- Raises a six-axis arm above a robot's deck and leaves room for the arm's controller below.
- Datum: robot's middle, x to the tail; deck surface z = 0.
- Deck threads: M6 at (225 and 385, -246 and 88).
- On top: a 12 mm arm plate, underside at z 124, held by M6 countersunk screws from above at (250 and 435, -240, -20 and 85). The arm's cable rises from the controller at (340, -124).
- Controller: x 199 to 433, y -224 to 66, 108 high. It gives off heat and needs cables.
- Free deck: x 180 to 470, y ±290, with its tail corners cut off from (470, ±220) to (400, ±290). An antenna 140 across stands at (150, 200) and hangs over it from z 100 up.
- Load: 320 N of weight and 204 N m of tilting, in any direction.
- The stand goes on after the controller; its deck screws must be reached from above.
- Outdoors. 12 a year.

A bridge over the controller is the shortest way from arm to deck. I bend it from one 3 mm sheet of S235: top, two walls, and feet turned inward. It is 260 long, 378 wide and 124 high, which leaves 13 mm above the controller. At (460, -268) a corner of the foot juts 27 mm past the deck's cut corner; it touches nothing there, and the nearest screw stands 42 mm inside.

The feet decide the thickness. Tilting along x, two screw rows 160 apart see 204 / 0.16 / 2 = 640 N a screw; along y, with the rows 334 apart, it is 305 N. Slantwise the worst screw sees √(640² + 305²) = 709 N, before the weight helps. At 20 mm from the wall, with 60 mm of foot working, that is 14.2 N m / 90 mm³ = 158 MPa, against 235.

- 14 mm holes in the top, above the feet's screws, let the driver through.
- Six press nuts under the top take the arm plate's screws, since 3 mm is too thin for M6 threads.
- Two windows in each wall let heat and cables out; two more in the top save weight under the arm plate, and one of them passes the arm's cable.

It is powder coated white.

The part in build123d (millimetres):

```python
"""Arm stand. Here z counts from the ground, and the deck's surface lies at DECK."""

from build123d import *

EDGE_BREAK = 0.3  # on the cut edges of sheets and plates that a hand meets
DECK = 606
STAND_FROM = 200
STAND_TO = 460
STAND_NEAR = -268
STAND_FAR = 110
STAND_TOP = 730
STAND_T = 3
STAND_FOOT = 34
STAND_SCREWS = [(x, y) for x in (225, 385) for y in (STAND_NEAR + 22, STAND_FAR - 22)]
ARM_PLATE_SCREWS = [(x, y) for x in (250, 435) for y in (-240, -20, 85)]
CLEAR = {3: 3.4, 4: 4.5, 5: 5.5, 6: 6.6, 8: 9}
PRESS_NUT_HOLE = 8.7
Z = Vector(0, 0, 1)
CUT, HANGING = Mode.SUBTRACT, (Align.CENTER, Align.CENTER, Align.MAX)


def facing(normal, points):
    """Places on a face: z points out of it."""
    return [Plane(origin=p, z_dir=normal).location for p in points]


def level(points, z, normal=Z):
    return facing(normal, [(x, y, z) for x, y in points])


def rectangle(x0, x1, y0, y1, r=0):
    return [(x0, y0, r), (x1, y0, r), (x1, y1, r), (x0, y1, r)]


def outline(plane, corners):
    """A sketch through corners (u, v) or (u, v, radius)."""
    with BuildSketch(plane) as sketch:
        Polygon(*[c[:2] for c in corners], align=None)
        for c in corners:
            if len(c) > 2 and c[2]:
                fillet(sketch.vertices().sort_by_distance((c[0], c[1], 0))[0], c[2])
    return sketch.sketch


def slab(plane, corners, thick, mode=Mode.ADD):
    extrude(outline(plane, corners), thick, dir=plane.z_dir, mode=mode)


def flat(z=0):
    return Plane.XY.offset(z)


def across(y=0):
    """The plane of x and z at y; it extrudes toward -y."""
    return Plane.XZ.offset(-y)


def along(x=0):
    """The plane of y and z at x; it extrudes toward +x."""
    return Plane.YZ.offset(x)


def drilled(places, d, depth):
    with Locations(*places):
        Cylinder(d / 2, depth, align=HANGING, mode=CUT)


def break_edges(sheet, t, size, where=lambda edge: True, holes=False):
    """Chamfers the cut edges on both faces of a flat or bent sheet, and on request those of its round holes. Without a size it stays as the laser leaves it."""
    crosses = lambda edge: abs(edge.length - t) < 1e-3
    if size:
        cuts = {edge for face in sheet.faces() if any(map(crosses, face.edges())) for edge in face.edges()}
        chamfer([edge for edge in sheet.edges() if edge in cuts and where(edge) and not crosses(edge) and (holes or not edge.is_closed)], size)


def folded(path, t, r):
    """The section of a bent strip: its metal lies to the left of the path."""
    points = [Vector(*p) for p in path]
    ways = [(b - a).normalized() for a, b in zip(points, points[1:])]
    right, left = [], []
    for p, before, after in zip(points, ways[:1] + ways, ways + ways[-1:]):
        turn = before.cross(after).Z
        q = p + Z.cross(before + after) * (t / (1 + before.dot(after)))
        outer, inner = (r + t, r) if turn > 1e-6 else (r, r + t) if turn < -1e-6 else (0, 0)
        right.append((p.X, p.Y, outer))
        left.append((q.X, q.Y, inner))
    return right + left[::-1]


broken = EDGE_BREAK

near, far, t = STAND_NEAR, STAND_FAR, STAND_T
with BuildPart() as stand:
    slab(along(STAND_FROM), folded([(far - STAND_FOOT, DECK), (far, DECK), (far, STAND_TOP), (near, STAND_TOP), (near, DECK), (near + STAND_FOOT, DECK)], t, t), STAND_TO - STAND_FROM)
    for y, way in ((near, -t), (far, t)):
        for x in (245, 346):
            slab(across(y), rectangle(x, x + 61, 633, 691, 3), way, CUT)
    drilled(level(STAND_SCREWS, DECK + t), CLEAR[6], t)
    drilled(level(STAND_SCREWS, STAND_TOP), 14, t)  # for the driver
    drilled(level(ARM_PLATE_SCREWS, STAND_TOP), PRESS_NUT_HOLE, t)
    for y0, y1 in ((near + 50, -45), (0, far - 45)):  # windows under the arm plate
        slab(flat(STAND_TOP), rectangle(STAND_FROM + 68, STAND_TO - 43, y0, y1, 15), -t, CUT)
    break_edges(stand, t, broken)

result = stand.part
```
